This winding steers the current of a power tube: a few volts on it must change 100 mA by at least 10 mA per volt. Positions are from the cathode's axis.

- Cathode: two coated faces, 3.4 mm wide and 40 mm high, each 0.78 mm from the axis, at 780 °C.
- Carriers: two upright copper rods, 1.0 mm across, 3.2 mm either side of the axis, in line with the coated faces. They can be notched up to 0.2 mm deep.
- Screen grid: its wires run 1.85 mm from the axis and will copy this part's pitch.
- Mica spacers lie 43 mm apart. The winding should stop the rods from sliding through them.
- It must not touch the cathode, nor emit electrons when warm.
- The maker has no grid lathe and stocks no molybdenum.
- 200,000 a year, for use in vacuum.

Steep control needs fine wire close to the cathode. The wire is 0.1 mm thick and its centre runs 1.15 mm from the axis, which leaves 0.32 mm to the coat. The pitch is 0.6 mm: a coarser one would leave strips of cathode between the wires that the grid hardly steers, while this one blocks only a sixth of the area.

The wire runs level past both faces and climbs half a pitch in a round bow at each rod, so the climb stays out of the current. The bows sink 0.08 mm below the rods' surface. Seventy-one turns fill 42.6 mm of the 43 mm, and the end turns act as stops against the spacers.

The wire is 430 stainless, which expands little, plated with gold to hold back emission. About 1.2 m is bent on a wire former, which is slow work.

CAD program (CadQuery, mm):

```python
"""Control winding."""

from math import atan2, cos, degrees, hypot, radians, sin
import cadquery as cq

CAGE_H = 43
G1 = dict(y=3.2, rod=1.0, wire=0.1, pitch=0.6, half=1.15, end_turns=0)
END_PITCH, WOUND_H = 0.7, CAGE_H - 0.3  # the last turns stop each rod against the micas
SINK = 1.3  # how many wires deep each turn lies in its rod
WIRE_TAIL = 0.6


def bows(grid):
    """The wire runs level along the cathode's faces, and climbs half a pitch in a bow round each rod, the rear one first.

    Gives each bow's radius, its lean, and the place of its centre from the middle of the cage.
    """
    end = [END_PITCH / 2] * 2 * grid["end_turns"]
    rises = end + [grid["pitch"] / 2] * 2 * int((WOUND_H - 2 * sum(end)) / grid["pitch"]) + end
    apex, z = grid["y"] + grid["rod"] / 2 - SINK * grid["wire"], -sum(rises) / 2
    for k, rise in enumerate(rises):
        radius, lean = hypot(grid["half"], rise / 2), degrees(atan2(rise / 2, grid["half"]))
        turn = cq.Location((0, 0, 0), (0, 0, 1), 180 * k)
        yield radius, lean, turn * cq.Location((0, apex - radius, z + rise / 2), (0, 1, 0), lean)
        z += rise


def winding_path(grid):
    """It starts and ends just past a rod."""
    turns = list(bows(grid))
    edges = []
    for k, (radius, _, place) in enumerate(turns):
        tail = degrees(WIRE_TAIL / radius)
        angles = (0 if k else 90 - tail, 90, 180 if k < len(turns) - 1 else 90 + tail)
        points = []
        for angle in map(radians, angles):
            spot = place * cq.Location((radius * cos(angle), radius * sin(angle), 0))
            points.append(cq.Vector(*spot.toTuple()[0]))
        if k:
            edges.append(cq.Edge.makeLine(last, points[0]))
        edges.append(cq.Edge.makeThreePointArc(*points))
        last = points[-1]
    return cq.Wire.assembleEdges(edges)


grid = G1
path = winding_path(grid)
d = grid["wire"]

result = (
    cq.Workplane(cq.Plane(origin=path.startPoint(), normal=path.tangentAt(0)))
    .circle(d / 2)
    .sweep(path, transition="transformed")
)
```
